- The moving slide of a vertical robot axis, carrying 2.5 kg at its lower end over 100 mm of travel.
- Datum: the centre of the guides, midway between the two rows.
- Guides: four dry plastic liners within 76 mm of length. Their holes are 5.25 mm square, centred 14.95 mm either side, and open at the inner rear quarter.
- Rack: 8 mm wide and 8 mm high, back face 4.5 mm behind the datum. Three 2 mm screws, 80 mm apart, enter it from behind. It is acetal and as long as the slide; the lower end pin holds it lengthwise, the upper one leaves it room.
- End blocks: each takes 8 mm of the slide in a pocket 38 mm wide at the guides and 27.3 mm wide behind them. A 3 mm pin crosses 4 mm inside.
- Switch flag: 6.5 mm to the right of centre, seen from the front, two M2 screws 30 mm apart, centred 80 mm below the middle.
- A plate stands 13 mm behind the datum.
- At least 30 mm of overtravel each way.
- Low mass; no grease; 500 a year.

The section is constant from end to end, which suits an aluminium extrusion, sawn, then drilled and milled for one slot in a jig. Hard anodising all over gives the plastic liners a dry, wear-resistant track.

Length is a sum: 100 mm of travel, 36 mm of overtravel at each end, 76 mm of guides and 8 mm in each block make 264 mm.

A foot 27 x 4 mm ties two 5 mm square tracks together, 30 mm apart. Each track stands on a short neck at its inner rear corner, where the liners are open. The foot slides into the narrow part of the end blocks' pockets. The whole piece weighs about 0.11 kg.

A groove 8.3 mm wide and 1 mm deep keeps the rack straight. Its 0.4 mm corner radii catch the rack's back edges, which are still drawn square, and hold it 0.09 mm off the floor; the rack's designer is asked to bevel those edges 0.4 mm, which must be done before the rack is fitted. The rack's two lower screw holes are 2.6 mm for 2 mm screws, which leaves a plastic rack 0.3 mm to grow along the rail. That is too little at the top screw, 208 mm from the lower pin: acetal outgrows aluminium by about 0.087 mm per metre and kelvin, so 20 K of warming takes 0.36 mm. The top screw's hole is therefore a slot 2.6 x 3.2 mm, long way along the rail, which leaves 0.6 mm. The middle screw, 128 mm from the pin, needs only 0.22 mm and keeps its round hole. The pin holes lie 4 mm from each end, and two holes of 2.2 mm take the flag.

The foot's back is 5.5 mm from the plate, enough for the screw heads.

The part in CadQuery (millimetres):

```python
"""Z rail. The origin is the middle of the foot's back, 7.5 mm behind the brief's datum; y points forward, z up."""

import cadquery as cq

BOTH = (1, -1)
Z_STROKE = 100
Z_RAIL_L, Z_TRACK, Z_TRACK_W, Z_TRACK_H, Z_FOOT_W, Z_FOOT_T = 264, 15, 5, 7.5, 27, 4
RACK_W = 8
RACK_FLOOR = 3
RACK_SCREWS = (-80, 0, 80)
RACK_SLOT = 0.6  # the top screw's hole is longer by this, for the rack to grow
RACK_SCREW_D = 2.6
END_PIN_D = 3.1
FLAG_SCREW_D = 2.2
BLOCK_OVER = 8
FLAG_L = 45
FLAG_OUT = -6.5
FLAG_SCREW_AT = 15
FLAG_EARLY = 6
Z_SWITCH_AT = -21
Z_SWITCH_FACE = 7.5

END_PIN_AT = (Z_RAIL_L - BLOCK_OVER) / 2
FLAG_AT = Z_SWITCH_AT + Z_SWITCH_FACE + FLAG_EARLY - (Z_STROKE + FLAG_L) / 2


def z_rail_section():
    """The corners of the rail's section, right half first."""
    foot = Z_FOOT_W / 2
    inner, outer = Z_TRACK - Z_TRACK_W / 2, Z_TRACK + Z_TRACK_W / 2
    low, high = Z_TRACK_H - Z_TRACK_W / 2, Z_TRACK_H + Z_TRACK_W / 2
    groove = RACK_W / 2 + 0.15
    slope = (Z_TRACK_H - Z_FOOT_T) / 4
    half = [
        (foot, 0),
        (foot, low),
        (outer, low),
        (outer, high),
        (inner, high),
        (inner, Z_TRACK_H - (foot - inner) * slope),
        (foot - 4, Z_FOOT_T),
        (groove, Z_FOOT_T),
        (groove, RACK_FLOOR),
    ]
    return half + [(-x, y) for x, y in reversed(half)]


rail = (
    cq.Workplane("XY")
    .polyline(z_rail_section())
    .close()
    .extrude(Z_RAIL_L / 2, both=True)
    .edges("|Z")
    .fillet(0.4)  # in the groove, these need a 0.4 bevel on the rack's back edges
)

# on the foot's back, x runs along the rail and y across it
back = cq.Workplane("ZX")

# lower rack screws
rail = rail.cut(
    back.pushPoints([(z, 0) for z in RACK_SCREWS[:-1]]).circle(RACK_SCREW_D / 2).extrude(RACK_FLOOR)
)

# end pins
rail = rail.cut(
    back.pushPoints([(s * END_PIN_AT, 0) for s in BOTH]).circle(END_PIN_D / 2).extrude(RACK_FLOOR)
)

# flag screws
rail = rail.cut(
    back.pushPoints([(FLAG_AT + s * FLAG_SCREW_AT, FLAG_OUT) for s in BOTH])
    .circle(FLAG_SCREW_D / 2)
    .extrude(Z_FOOT_T)
)

# slot for the top rack screw, long way along the rail
rail = rail.cut(
    cq.Workplane("ZX")
    .center(RACK_SCREWS[-1], 0)
    .slot2D(RACK_SLOT + RACK_SCREW_D, RACK_SCREW_D)
    .extrude(RACK_FLOOR)
)

result = rail
```
